This part takes 300 W from a power module below and passes it to eight bought 6 mm heat pipes soldered into its top. Datum: centre of the module face, x lengthwise, z up.

- Module: plate 106.4 x 61.4 mm, M6 screws at x ±46.5, y ±24, entering 6 to 8 mm, greased, up to 6 N m. Face flat within 0.05 mm after soldering.
- Pipes: axes at z = 8, y = ±4, ±12, ±20, ±28; 0.05 mm a side for solder. Each turns up at both ends, on a 15 mm centreline radius from 34 mm off centre at one end and 13.5 mm from 20.5 mm at the other. Neighbours are turned end for end.
- A block 42 x 66 mm is soldered on top, at z = 8.
- The host clamps both short ends, at least 3 mm beyond the module, and fits an M4 earth screw, 8 mm deep, reachable with the module in place.

We need 3,000 a year, soldered at up to 180 °C.

Heat must spread sideways before it reaches the pipes, so I use copper, milled from flat bar; 3,000 a year is too few for special tooling. The plate is 114 x 66 x 8 mm, which leaves 3.8 mm for the clamps at each end.

The pipes lie half sunk in grooves of 6.1 mm, with 4.95 mm of copper below. The grooves run from end to end: one cutter pass makes each, and a pipe on the 15 mm bend doesn't clear the top face until about 44 mm from the middle.

The M6 holes go right through and break into the grooves on both sides. Their threads are whole for 5.1 mm, about 72 mm² in shear. A greased screw at 6 N m pulls 6.7 kN, so 93 MPa, against roughly 150 MPa for the copper. They are tapped before the pipes cover them.

The M4 hole enters the left end at y = 0, z = 3.2, under a land, 1.2 mm clear of the grooves and of the module face. That face is skimmed after soldering.

The part in OpenSCAD (millimetres):

```openscad
// Base.

$fn = 96;

PIPE_D = 6;
PIPE_COUNT = 8;
PIPE_PITCH = 8;
SOLDER_GAP = 0.05;  // a side
SEAT_D = PIPE_D + 2 * SOLDER_GAP;
BASE_LENGTH = 114;
PLATE_WIDTH = 66;
BASE_THICK = 8;
MODULE_HOLES = [93, 48];  // sink 62, the seat of a 62 mm IGBT module
MODULE_THREAD = 6;
EARTH_THREAD = 4;  // M4 for the host's earth lug, in the left end under the middle land
EARTH_CORE_D = 3.3;
EARTH_THREAD_DEPTH = 8;
EARTH_HOLE_DEPTH = 10.5;
EARTH_AT = [-BASE_LENGTH / 2, 0, 3.2];
PIPE_YS = [for (i = [0 : PIPE_COUNT - 1]) (i - (PIPE_COUNT - 1) / 2) * PIPE_PITCH];
eps = 0.01;

// Flat face on z = 0, half-round pipe seats in the top.
module grooved_plate(length, thick) {
    rotate([90, 0, 90])
        linear_extrude(height = length, center = true)
            difference() {
                translate([-PLATE_WIDTH / 2, 0])
                    square([PLATE_WIDTH, thick]);
                for (y = PIPE_YS)
                    translate([y, thick])
                        circle(d = SEAT_D);
            }
}

module earth_hole() {
    rotate([0, 90, 0])
        translate([0, 0, -eps]) {
            cylinder(d = EARTH_CORE_D, h = EARTH_HOLE_DEPTH + eps);
            cylinder(d = EARTH_THREAD, h = EARTH_THREAD_DEPTH + eps);
        }
}

difference() {
    grooved_plate(BASE_LENGTH, BASE_THICK);
    for (x = [-1, 1], y = [-1, 1])
        translate([x * MODULE_HOLES[0] / 2, y * MODULE_HOLES[1] / 2, -eps])
            cylinder(d = MODULE_THREAD, h = BASE_THICK + 2 * eps);
    translate(EARTH_AT)
        earth_hole();
}
```
